The toy robot's left forearm ends in a closed hand. X runs along the forearm from the cuff's end face, in mm; "up" is toward the cuff's shield.

- The cuff is in two halves that close round the wrist. Its mouth is 24 across and 1.8 thick; behind it is a slot 1.7 wide, then a rib with a 21.8 hole.
- The shield overhangs the hand to X = 29, its underside 12.3 above the axis.
- A separate thumb is fixed on the hand's side, on a flat 10 from the axis, with a peg 3 across and 3 long at X = 15, 5.8 up.
- The thumb's tip hooks 3 deep past that flat, between X = 8 and 16.2, and 4.4 to 10.2 below the axis; its end toward the cuff is rounded to a radius of 2.6. Leave it room.
- Four curled fingers should read at arm's length, in silver.
- The hand must stay on under 70 N. 60,000 a year.

Because the cuff closes round the wrist, no screw is needed. A flange 26.8 mm across and 1.5 mm thick lies in the slot behind the mouth. A 70 N pull shears it with 70/(π x 23.8 x 1.5) = 0.6 MPa.

From there a hollow wrist, 23.8 mm across, tapers into the hand. The hand is a hooked block 20 mm thick whose top ends 0.5 mm under the shield. The hook leaves an open corner between wrist and fingers for the thumb's tip. Three grooves, 1 mm wide and 0.6 to 0.7 deep, divide the front into four fingers.

A solid fist would sink badly, so it is cored from the side away from the thumb to walls of about 2 mm. The wrist is cored from its end. That and the finger grooves need a slide each. The material is ABS, which takes the silver spray well. A 3.05 mm hole waits for the thumb's peg.

The part in CadQuery (millimetres):

```python
"""Fist. X runs along the forearm, with the cuff's end face at X = 20; Y is up, toward the shield. The thumb sits on the +Z side; the fingers curl toward -Y."""

import math
import cadquery as cq

WALL = 1.8
DRAFT = math.tan(math.radians(1))
BOSS_DRAFT = math.tan(math.radians(0.6))
FAR = 60  # past any skin
PEG_HOLE_D = 3.05
CUFF_X = (-6, 20)
WRIST_D, WRIST_FLANGE_D, WRIST_FLANGE_T = 23.8, 26.8, 1.5  # the flange is trapped in the cuff
FIST, FIST_HALF = [(30, 3), (37, 1.5), (37.5, -11.5, 3), (47.5, -11.2, 5), (48.5, 5, 8), (42, 11.8, 6), (28, 11.8)], 10
FINGERS = (41, 52, -14, 3)
THUMB_PIVOT = (35, 5.8)
WRIST_X = CUFF_X[1] - WALL - WRIST_FLANGE_T


def outline(z, inset):
    """The fist's outline at a height z, set in by inset, from corners (x, y) or (x, y, radius)."""
    count = len(FIST)
    points = [cq.Vector(p[0], p[1], 0) for p in FIST]
    ways = [(points[(k + 1) % count] - points[k]).normalized() for k in range(count)]
    corners, legs = [], []
    for k, point in enumerate(FIST):
        before, after = ways[k - 1], ways[k]
        sine = before.cross(after).z
        corners.append(points[k] + (after - before) * (inset / sine) + cq.Vector(0, 0, z))
        radius = point[2] - inset if len(point) > 2 else 0
        legs.append(radius * math.tan(before.getAngle(after) / 2))
    edges = []
    for k, corner in enumerate(corners):
        after = (k + 1) % count
        start, end = corner - ways[k - 1] * legs[k], corner + ways[k] * legs[k]
        if legs[k]:
            edges.append(cq.Edge.makeTangentArc(start, ways[k - 1], end))
        edges.append(cq.Edge.makeLine(end, corners[after] - ways[k] * legs[after]))
    return cq.Wire.assembleEdges(edges)


def slab(levels):
    """A drafted body through levels (z, inset)."""
    return cq.Workplane(obj=cq.Solid.makeLoft([outline(z, inset) for z, inset in levels], True))


def fist_room(wall):
    base, top = -FIST_HALF - 1, FIST_HALF - wall
    return slab([(base, wall + 0.2), (top, wall + 0.2 + BOSS_DRAFT * (top - base))])


def spun(profile):
    """A round body about X from its profile (x, radius)."""
    return (
        cq.Workplane("XY")
        .polyline([(profile[0][0], 0), *profile, (profile[-1][0], 0)])
        .close()
        .revolve(360, (0, 0, 0), (1, 0, 0))
    )


fist = slab([
    (-FIST_HALF, DRAFT * FIST_HALF),
    (0, 0),
    (FIST_HALF - 1, DRAFT * (FIST_HALF - 1)),
    (FIST_HALF, 1 + DRAFT * FIST_HALF),
])

wrist = spun([(WRIST_X, WRIST_D / 2), (23, WRIST_D / 2), (28.5, 8.6), (31.3, 5), (32, 1)])
wrist_bore = spun([(WRIST_X - 1, 9.2), (WRIST_X + 5, 8.6), (29, 5.5)])

wedge = (
    cq.Workplane("XZ")
    .polyline([
        (WRIST_X, -14),
        (WRIST_X + WRIST_FLANGE_T - 0.25, -14),
        (WRIST_X + WRIST_FLANGE_T, 0),
        (WRIST_X + WRIST_FLANGE_T - 0.25, 14),
        (WRIST_X, 14),
    ])
    .close()
    .extrude(14, both=True)
)
flange = cq.Workplane("YZ").circle(WRIST_FLANGE_D / 2).extrude(FAR).intersect(wedge)

# between the fingers
x0, x1, y0, y1 = FINGERS
grooves = (
    cq.Workplane("XZ", origin=((x0 + x1) / 2, y1, 0))
    .rarray(1, FIST_HALF / 2, 1, 3)
    .rect(x1 - x0, 1)
    .extrude(y1 - y0)
    .cut(fist_room(0.4))
)

thumb_hole = (
    cq.Workplane("XY", origin=(*THUMB_PIVOT, 5))
    .circle(PEG_HOLE_D / 2)
    .extrude(FAR - 5)
)

result = (
    fist.union(wrist)
    .union(flange)
    .cut(fist_room(WALL))
    .cut(wrist_bore)
    .cut(grooves)
    .cut(thumb_hole)
)
```
